Dust must stay out of the electrical bay of a mobile fume extractor, whose 556 × 226 mm service opening has 8 mm corner radii and is closed by a shallow steel cover; this part seals the joint and stays with the cover when it is taken off. The cover's rim turns outward, away from the machine; the flat face toward the machine is 601 × 271 mm, centred on the opening, and ten M5 screws pass through it at (±96.5, ±125), (±289.5, ±125) and (±289.5, 0) mm from the centre. Each screw is drawn tight on a loose steel ring, 10 mm outside and 2 mm thick, which sets the gap between cover and machine and must not drop out during service. There is no pressure across the joint, and 300 are needed a year.

Since the steel rings fix the gap at 2 mm, the foam only has to be thicker than that. I use 3 mm closed-cell foam, which is squeezed by a third however hard the screws are tightened.

It is a single frame cut on a steel-rule die, so there are no joints at the corners to leak. An adhesive back holds it to the cover. The outside is 600 × 270 mm, which keeps it on the cover's flat face, short of the bends. The inside matches the opening, which leaves a band 22 mm wide.

The ten holes are 9.6 mm, slightly smaller than the rings. The foam grips each ring, so none is lost while the cover is off. At least 6.7 mm of unbroken foam remains between each hole and the opening, so dust that gets in round a screw still meets a seal.

The part in FreeCAD (millimetres):

```python
"""Cover gasket."""

import FreeCAD as App
import Part
from FreeCAD import Vector

CUT_R = 8  # the corners of the opening
MODULE_FOAM = 3
SPACER_HOLE = 9.6  # the foam grips the rings while the cover is off
PANEL_OPENING = (556, 226)
BAY_GASKET, BAY_GASKET_R, BAY_SCREW_GRID = (600, 270), 5, (193, 125, 4, 3)


def grid(pitch_x, pitch_y, columns, rows):
    return [Vector((i - (columns - 1) / 2) * pitch_x, (k - (rows - 1) / 2) * pitch_y, 0) for i in range(columns) for k in range(rows)]


def border(pitch_x, pitch_y, columns, rows):
    """The outer places of a grid."""
    return [p for n, p in enumerate(grid(pitch_x, pitch_y, columns, rows)) if n // rows in (0, columns - 1) or n % rows in (0, rows - 1)]


def plate(length, width, t, radius):
    box = Part.makeBox(length, width, t, Vector(-length / 2, -width / 2, 0))
    return box.makeFillet(radius, [e for e in box.Edges if e.BoundBox.ZLength > t / 2])


gasket = plate(*BAY_GASKET, MODULE_FOAM, BAY_GASKET_R)
window = plate(*PANEL_OPENING, MODULE_FOAM, CUT_R)
holes = [Part.makeCylinder(SPACER_HOLE / 2, MODULE_FOAM, p) for p in border(*BAY_SCREW_GRID)]

result = gasket.cut([window] + holes)
Part.show(result)
```
